Inside an animatronic head, a servo horn drives a rocking crest through this link. Both ends pivot in 1.6 mm holes whose axes are parallel and 91.5 mm apart. Sideways positions are from the head's mid-plane: the horn's plate lies at 16.5 to 18.5 mm on the right, and the crest has two plates, at 2 to 4 mm on each side, with the link passing through both. The link must run to the left of the horn and to the right of the crest. The horn's hole is 9 mm from its shaft and swings about 21° each way. The link carries about 2 N in normal use, and up to 51 N, push or pull, if the crest is held while the servo stalls. Its length must be adjustable by a few tenths of a millimetre at assembly, and it must come off again for repair. Twenty are needed each year.

Two plain holes and a light load suit a single bent wire, with its own ends as the pivots. It is 2 mm spring-hard stainless 301. In 1.5 mm wire, which would suit the 1.6 mm holes, a straight pinned strut 91.5 mm long would buckle at π²EI/L² = 56 N, little above the 51 N of a stalled servo. The offset lowers that, and it strains the wire in pull as well: 51 N acting 14.5 mm to the side of the nearer crest plate makes 740 N mm, or 2230 MPa in 1.5 mm wire, where spring-hard wire yields at roughly 1300 MPa. A held crest would therefore bend it. The 2 mm wire brings the stress down to 940 MPa and puts the straight strut's buckling load at about 180 N. The offset lowers that too, and a held crest is still to be tested. The designers of the horn and the crest are asked to open this link's holes from 1.6 to 2.1 mm, and its two sleeves need a 1.5 mm bore.

The lower end hooks to the right through the horn, the upper end to the left through both crest plates. Both hooks run on past the plates, far enough for a 5 mm silicone sleeve that keeps the link in and pulls off by hand. As the hooks point opposite ways, the horn must also come off its shaft before the link can be taken out.

All bends have a 3 mm centre-line radius. The wire's centre line therefore runs 3 mm from each plate's face, at 13.5 mm beside the horn and 7 mm beside the crest, and each hook is straight where it enters its hole. In normal use, 2 N acts at most 14.5 mm to the side of the nearer crest plate: 29 N mm, or 37 MPa, which is little for spring-hard wire.

A 45° step at mid-length makes up the 6.5 mm between the two planes. Opening or closing it trims the length: 0.3 mm of offset gives 0.3 mm of length. The bends end at the plates' faces, and one that then goes 0.3 mm into its hole strays by only 0.015 mm, which the 0.1 mm of play allows. A long slope would hardly trim the length: 0.3 mm would take about 3 mm of offset, and the bends have no room for that.

The model, in CadQuery:

```python
"""Crest rod."""

import math
import cadquery as cq

SHEET = 2
PLATE = 3
SPACER = 4
WIRE = 2  # in 2.1 mm holes; a held crest would bend 1.5 mm wire
WIRE_BEND = 3
SLEEVE_L = 5
END_PLAY = 0.2
HORN_LOW = 15
HORN_TOP = 17
HORN_INNER = 9
SPINE_X = PLATE / 2
NOD_SHAFT = (-14, 218)
CREST_FORK = SPACER / 2
CREST_DRIVE = (48, 290)
NOD_HORN_ANGLE = -15
ROD_X = SPINE_X + HORN_LOW - WIRE_BEND  # the rod runs just to the left of the horn
ROD_TIP = SPINE_X + HORN_TOP + END_PLAY + SLEEVE_L + 2


def polar(centre, radius, angle):
    return centre[0] + radius * math.cos(math.radians(angle)), centre[1] + radius * math.sin(math.radians(angle))


CREST_ROD_LOW = polar(NOD_SHAFT, HORN_INNER, NOD_HORN_ANGLE)
CREST_ROD_L = math.dist(CREST_ROD_LOW, CREST_DRIVE)
CREST_SIDE = CREST_FORK + SHEET + WIRE_BEND
CREST_TIP = -12  # the upper hook passes through both crest plates and a sleeve
CREST_STEP = ROD_X - CREST_SIDE  # as long as it is wide, so 45 degrees; opening or closing it trims the rod's length
CREST_ROD = [(ROD_TIP, 0), (ROD_X, 0), (ROD_X, (CREST_ROD_L - CREST_STEP) / 2), (CREST_SIDE, (CREST_ROD_L + CREST_STEP) / 2), (CREST_SIDE, CREST_ROD_L), (CREST_TIP, CREST_ROD_L)]

path = cq.Wire.makePolygon([cq.Vector(x, y, 0) for x, y in CREST_ROD]).fillet(WIRE_BEND)

result = cq.Workplane("ZY", origin=(ROD_TIP, 0, 0)).circle(WIRE / 2).sweep(path)
```
